- Seals the root of a powered prosthetic thumb against splashes while the thumb moves about two axes.
- Datum: a point on the thumb's rotation axis; x along that axis toward the elbow, y outward from the hand.
- The second axis crosses at x −39.3, y 12.4. At rest the thumb rises 40° from the first axis.
- Travel from rest: 95° about the first axis; 15° back and 45° forward about the second.
- Hand end: a soft silicone glove with an oval mouth, x −55 to −13 and 33 wide, leaning 36°.
- Thumb end: a hard nylon shell, 22 wide and 21 deep. A groove 1.8 wide and 0.6 deep runs round it at a slant, 10 to 17 ahead of the second axis.
- It may take 0.25 Nm of the rotation drive's 1.6.
- It must peel off the thumb for service. Make 200 a year.

The thumb swings so far that a smooth boot would have to stretch all the way. I give it five thick rolls that wind round the root, up to 3 high, and unfold as the thumb crosses the palm. The silicone is very soft, 20 Shore A, with a wall of 1.2 that thins to 0.7 in the deepest folds. In full opposition the back still stretches to about twice its length; I estimate 0.18 Nm on the rotation drive, to be tested.

The foot is wider than the glove's mouth by 2 to 3 a side, and lies on the glove to be bonded there. The cuff has a bead inside, 1.5 wide, that reaches 0.4 deeper than the groove's floor, so it sits there stretched. Silicone adhesive secures it and can be peeled.

It is compression moulded between two halves over a core. Rubber this soft can be pulled off a core with such folds.

The part in CadQuery (millimetres):

```python
"""Gaiter, drawn in the arm's frame: x toward the elbow, y toward the palm, z toward the thumb's side of the hand.
The brief's datum lies here at (0, 18.3, 19), with its y turned 70 degrees from this y toward z; ROOT leads from one to the other."""

import math
import cadquery as cq

O, X, Y, Z = cq.Vector(0, 0, 0), cq.Vector(1, 0, 0), cq.Vector(0, 1, 0), cq.Vector(0, 0, 1)
PALM_ROWS = ((-82, -21.5, 7, -43.5, 33, 3.4), (-71, -23.5, 8.5, -43.5, 36.5, 3.4), (-55, -25.5, 15, -41.5, 38.5, 3.3), (-39, -26, 20.5, -39.5, 37.5, 3.1),
             (-23, -26, 24, -36.5, 36, 2.8), (-15, -26, 25.5, -34, 35, 2.4), (-11, -26, 26, -31, 32.5, 2.1), (-7, -26, 26, -26.8, 26.8, 2), (-2, -26, 26, -26, 26, 2),
             (4, -26, 26, -26, 26, 2))
THUMB_AXIS, THUMB_TILT, THUMB_PIVOT, THUMB_RISE = (18.3, 19), 70, (-39.3, 12.4), 40
ROOT = cq.Location(cq.Vector(0, *THUMB_AXIS), X, THUMB_TILT)
THUMB = ROOT * cq.Location(cq.Vector(*THUMB_PIVOT, 0), Y, 180) * cq.Location(O, Z, THUMB_RISE)
NOSE_X = 7
THUMB_ROWS = ((NOSE_X, -0.4, 20.4, -11, 11, 2.6), (13, -0.3, 20.1, -10.8, 10.8, 2.6), (25, -0.3, 18.9, -10.5, 10.5, 2.6), (39, -0.3, 18.5, -10.4, 10.4, 2.6),
              (52, 0.3, 18.9, -10.2, 10.2, 2.6), (58, 0.7, 16.7, -9.2, 9.2, 2.5), (69.5, 3.4, 13.6, -6.6, 6.6, 2.4))
GAITER_T, GAITER_LEVELS, GAITER_STEP = 1.2, 61, 6  # the wall thins to 0.7 in the deepest folds; glove and gaiter are of 20 Shore A, which stretches sixfold
GAITER_RINGS = ((-55, -6, -12, -6, 10, 19, 38, 3.2), (-58, 1.5, -10.2, 1.5, 4.5, 19.5, 36, 3.2), (-55.5, 5.5, -12, 7, 2.4, 17.9, 31, 3.1), (-52, 10, -16, 15, 1.2, 15.1, 22, 2.9),
                (-49.5, 15, -20.5, 23.2, 0.7, 12.6, 9, 2.7), (-49.4, 18.5, -26.8, 28.7, 0, 11.8, 0, 2.6), (-52.2, 21.9, -32.6, 34.3, 0, 11.6, 0, 2.6), (-56, 25.1, -42.5, 41.2, 0, 11.3, 0, 2.6))
GAITER_FOLDS = (((0, 70, 2.4, 3.6), (60, 75, 3, 3.4), (100, 74, 3, 3.2), (140, 70, 2.6, 3.3), (180, 68, 2.4, 3.8), (270, 74, 2.8, 3.6), (360, 70, 2.4, 3.6)),
                ((45, 48, 0.5, 2), (72, 55, 2.6, 2.6), (95, 60, 3, 2.7), (125, 61, 2.6, 2.6), (160, 65, 1.2, 2.6)),
                ((90, 42, 0.6, 2), (112, 46, 2, 2.3), (135, 49, 2.4, 2.8), (180, 50, 2.3, 4.2), (270, 59, 2.5, 3.6), (335, 66, 1, 3)),
                ((105, 26, 0.5, 1.5), (125, 34, 1.6, 1.7), (150, 38, 1.8, 2.2), (185, 38, 1.2, 3), (270, 43, 2.6, 4.2), (360, 49, 2.8, 3.4), (400, 51, 2.8, 2.6), (430, 43, 2, 2.2), (465, 35, 0.6, 1.6)),
                ((0, 28, 1.8, 3.2), (50, 27, 1.6, 1.7), (90, 24, 1.3, 1.5), (140, 21, 1.3, 1.6), (180, 25, 1.6, 2.6), (270, 25, 2.4, 4.2), (360, 28, 1.8, 3.2)))
CUFF_EDGE = ((-53.3, 20.5), (-53, 25), (-50.1, 31.5), (-42.2, 35), (-30, 35.2))
CUFF_SEAT = ((15.8, -3), (16.8, 6), (14.5, 13), (10.6, 19), (10, 23))  # in the thumb's frame: the line of the bead inside the gaiter's cuff
CUFF_BEAD = (1.5, 1)


def trim(curve, corners, z):
    """An outline at height z, bounded by a spline, and closed by straight lines through the corners."""
    outline = cq.Workplane("XY", origin=(0, 0, z)).spline(curve)
    for corner in corners:
        outline = outline.lineTo(*corner)
    return outline.close()


def ring(a, b, n, plane):
    """A closed outline with half axes a and b. n: 2 an ellipse, 3 full, 6 nearly square."""
    turns = [k * math.pi / 400 for k in range(401)]
    fine = [cq.Vector(a * abs(math.sin(t)) ** (2 / n) * (0 < k < 400), -b * math.copysign(abs(math.cos(t)) ** (2 / n), math.cos(t)), 0) for k, t in enumerate(turns)]
    run = [0]
    for p, q in zip(fine, fine[1:]):
        run.append(run[-1] + (q - p).Length)
    points = [fine[0]]
    for k in range(1, 12):
        s = run[-1] * k / 12
        i = sum(r <= s for r in run) - 1
        points.append(fine[i] + (fine[i + 1] - fine[i]) * ((s - run[i]) / (run[i + 1] - run[i])))
    points.append(fine[-1])
    way = X * (run[-1] / 12)
    halves = [cq.Edge.makeSpline([p * side for p in points], tangents=[way * side, way * -side], parameters=list(range(13)), scale=False) for side in (1, -1)]
    return cq.Wire.assembleEdges(halves).moved(cq.Location(plane))


def dome(row, depth):
    """Rows that close an end over that depth."""
    x, y0, y1, z0, z1, n = row
    y, z = (y0 + y1) / 2, (z0 + z1) / 2
    return [(x + depth * (1 - math.sqrt(1 - f * f)), y + (y0 - y) * f, y + (y1 - y) * f, z + (z0 - z) * f, z + (z1 - z) * f, n) for f in (0.15, 0.3, 0.45, 0.6, 0.75, 0.87, 0.96, 1)]


def even(rows, count):
    """Rows at even steps, on curves that pass through the given ones and never overshoot them."""
    steps = [math.hypot(b[0] - a[0], max(abs(v - u) for u, v in zip(a[1:5], b[1:5]))) for a, b in zip(rows, rows[1:])]
    rates = [[(v - u) / h for u, v in zip(a, b)] for a, b, h in zip(rows, rows[1:], steps)]
    slopes = [rates[0], *([2 * p * q / (p + q) if p * q > 0 else 0 for p, q in zip(a, b)] for a, b in zip(rates, rates[1:])), rates[-1]]
    out = []
    for i in range(count):
        s, k = i * sum(steps) / (count - 1), 0
        while k < len(steps) - 1 and s > steps[k]:
            s, k = s - steps[k], k + 1
        t, h = s / steps[k], steps[k]
        out.append([(1 + 2 * t) * (1 - t) ** 2 * a + t * (1 - t) ** 2 * h * p + t * t * (3 - 2 * t) * b + t * t * (t - 1) * h * q
                    for a, b, p, q in zip(rows[k], rows[k + 1], slopes[k], slopes[k + 1])])
    return out


def skin(rows, wall=0.0, end=0, count=20):
    """A smooth solid along x through rows (x, y0, y1, z0, z1, n), less a wall all round. end: depth of a dome there."""
    def slope(k, i):
        a, b = rows[max(k - 1, 0)], rows[min(k + 1, len(rows) - 1)]
        return (b[i] - a[i]) / (b[0] - a[0])
    laid = [(r[0], *(r[i] + wall * math.hypot(1, slope(k, i)) * (1 if i % 2 else -1) for i in range(1, 5)), r[5]) for k, r in enumerate(rows)]
    if end:
        laid = laid[:-1] + dome((laid[-1][0] - wall, *laid[-1][1:]), wall - end)[::-1]
    return cq.Solid.makeLoft([ring((y1 - y0) / 2, (z1 - z0) / 2, n, cq.Plane(cq.Vector(x, (y0 + y1) / 2, (z0 + z1) / 2), Y, X))
                              for x, y0, y1, z0, z1, n in even(laid, count)])


def palm(wall=0.0):
    return skin(PALM_ROWS, wall, count=28)


def gaiter_plane(row):
    """The plane of a ring; its y runs from the back forward."""
    x0, y0, x1, y1, z, _, lean, _ = row
    middle = cq.Location(cq.Vector((x0 + x1) / 2, (y0 + y1) / 2, z), Z, math.degrees(math.atan2(y1 - y0, x1 - x0)))
    return cq.Plane(ROOT * middle * cq.Location(O, X, -90 - lean) * cq.Location(O, Z, 90))


def thumb(wall=0.0):
    return skin(THUMB_ROWS, wall, end=5, count=32)


def cuff_band(width, depth):
    """A slice across the thumb at the gaiter's bead, down to that depth under the skin."""
    ahead = trim(CUFF_SEAT, [(30, 23), (30, -3)], -15).extrude(30)
    return ahead.translate((-width / 2, 0, 0)).cut(ahead.translate((width / 2, 0, 0))).cut(thumb(depth))


def gaiter_point(row, turn):
    c, s, n = math.cos(math.radians(turn)), math.sin(math.radians(turn)), row[7]
    size = (abs(c) ** n + abs(s) ** n) ** (-1 / n)
    return gaiter_plane(row).toWorldCoords(cq.Vector(-row[5] * s * size, math.dist(row[:2], row[2:4]) / 2 * c * size, 0))


def swollen(net, rise, reach):
    """A net of rings, each point moved outward by rise(i, j). reach: over how many rings the way outward is taken."""
    def normal(i, j):
        return (net[min(i + reach, len(net) - 1)][j] - net[max(i - reach, 0)][j]).cross(net[i][j - 1] - net[i][(j + 1) % len(net[i])]).normalized()
    return [[p + normal(i, j) * rise(i, j) for j, p in enumerate(row)] for i, row in enumerate(net)]


def gaiter_net():
    """Points of the outside: a smooth boot on which the folds stand as round rolls, blended in their creases."""
    rows, fine = even(GAITER_RINGS, GAITER_LEVELS), even(GAITER_RINGS, 1001)
    boot = [[gaiter_point(row, turn) for turn in range(0, 360, GAITER_STEP)] for row in rows]
    rolls = [(gaiter_point(fine[round(10 * level)], turn).toTuple(), height, half) for fold in GAITER_FOLDS for turn, level, height, half in even(fold, 150)]
    rise = [[max(height * max(1 - (math.dist(p, at) / half) ** 2, 0) ** 0.7 for at, height, half in rolls) for p in [v.toTuple() for v in row]] for row in boot]
    rise = [[(row[j - 1] + 2 * h + row[(j + 1) % len(row)]) / 4 for j, h in enumerate(row)] for row in rise]
    return swollen(boot, lambda i, j: (rise[max(i - 1, 0)][j] + 2 * rise[i][j] + rise[min(i + 1, len(rise) - 1)][j]) / 4, reach=12)


def bellows(net, wall=0.0):
    """The gaiter's outside or, with a wall, its room."""
    net = swollen(net, lambda i, j: -wall, reach=6)
    for k, side in ((0, -1), (-1, 1)):
        plane = gaiter_plane(GAITER_RINGS[k])
        end = cq.Plane(plane.origin + plane.zDir * (side * wall / 4), plane.xDir, plane.zDir)
        net[k] = [p.projectToPlane(end) for p in net[k]]
    half = 180 // GAITER_STEP

    def hoop(p):
        return cq.Wire.assembleEdges([
            cq.Edge.makeSpline((2 * p)[k:k + half + 1], tangents=[((2 * p)[j + 1] - p[j - 1]) * 0.5 for j in (k, k + half)],
                               parameters=list(range(half + 1)), scale=False)
            for k in (0, half)])
    return cq.Workplane(obj=cq.Solid.makeLoft([hoop(points) for points in net]))


def gaiter_outside(net):
    """Its foot lies on the glove, where it is bonded; its cuff is stretched over the thumb, and bonded with its bead in the shell's groove."""
    beyond = trim(CUFF_EDGE, [(-33, 50), (-65, 50), (-65, 21)], -20).extrude(40)
    return bellows(net).cut(beyond.val().moved(ROOT)).cut(palm())


def gaiter_inside(net):
    return bellows(net, GAITER_T).cut(cuff_band(*CUFF_BEAD).val().moved(THUMB))


net = gaiter_net()
result = gaiter_outside(net).cut(gaiter_inside(net))
```
